At the mouth of a sweeper's roller tunnel, 610 mm wide between steel walls, a curtain must let leaves and bottles in and keep thrown litter from coming out. It is clamped by a strip 22 mm wide on four M6 screws, 150 mm above the road and 90 and 270 mm to either side of the middle. At each end a rotating side brush reaches through the curtain's plane from 230 mm off the middle outward, with its bristles less than 60 mm above the road. When the machine travels, that brush rises 60 mm and moves 10 mm back, so that it then reaches in to 214 mm off the middle. The part works in grit and water; 200 a year.

Bottles have to push it aside and it has to fall back, so it is a flat sheet of 4 mm natural rubber, cut with a steel-rule die. It is 606 mm wide, 2 mm clear of each wall.

The middle ends 25 mm above the road: leaves pass under it, and a bottle bends it back. Near the ends the lower edge slopes up to 60 mm, and the brush's own bristles fill that gap.

A rising brush would lift the whole curtain. A slit 5 mm wide, 207 mm off the middle, therefore frees each corner to bend alone. It runs up to 135 mm above the road, 4 mm short of the clamp strip, so the corner hinges close under the clamp. All corners have a 2 mm radius, and the four screw holes are 6.6 mm.

The model, in build123d:

```python
"""Front flap, drawn lying flat: x runs across the machine, and y is up. Leaves pass under it, and bottles bend it back. A slit frees each corner, which the side brush bends back as it rises."""

from build123d import *

CUT = Mode.SUBTRACT


def outline(*corners):
    """A polygon of (u, v) or (u, v, radius) corners."""
    with BuildSketch() as shape:
        Polygon(*[c[:2] for c in corners], align=None)
        for u, v, *radius in corners:
            if radius:
                fillet(shape.vertices().sort_by_distance((u, v))[0], *radius)
    return shape.sketch if shape.sketch.face().normal_at().Z > 0 else Sketch([-shape.sketch.face()])


CLEAR = {3: 3.4, 4: 4.5, 5: 5.5, 6: 6.6, 8: 9, 10: 11}
RAIL_Y = 305
FRONT_FLAP_Z = 150
FLAP_BOLT_Y = (-270, -90, 90, 270)
SKIRT_T = 4
STRIP_WIDE = 22
FLAP_HALF, FLAP_GAP, CORNER_GAP = RAIL_Y - 2, 25, 60  # the side brushes' bristles fill the gap under each corner
FLAP_SLIT_Y, FLAP_ROOT_Z = 207, 132


def rubber_flap(corners, bolt_z, bolts):
    """Its corners are given from the road; the origin lies on the line of its bolts."""
    with BuildPart() as flap:
        with BuildSketch():
            add(outline(*[(x, z - bolt_z, 2) for x, z in corners]))
            with Locations([(x, 0) for x in bolts]):
                Circle(CLEAR[6] / 2, mode=CUT)
        extrude(amount=SKIRT_T / 2, both=True)
    return flap.part


a, b = FLAP_SLIT_Y - 2.5, FLAP_SLIT_Y + 2.5
half = [(a, FLAP_GAP), (a, FLAP_ROOT_Z + 3), (b, FLAP_ROOT_Z + 3), (b, FLAP_GAP), (FLAP_HALF - 40, CORNER_GAP), (FLAP_HALF, CORNER_GAP), (FLAP_HALF, FRONT_FLAP_Z + STRIP_WIDE / 2)]

result = rubber_flap([*half, *[(-y, z) for y, z in half[::-1]]], FRONT_FLAP_Z, FLAP_BOLT_Y)
```
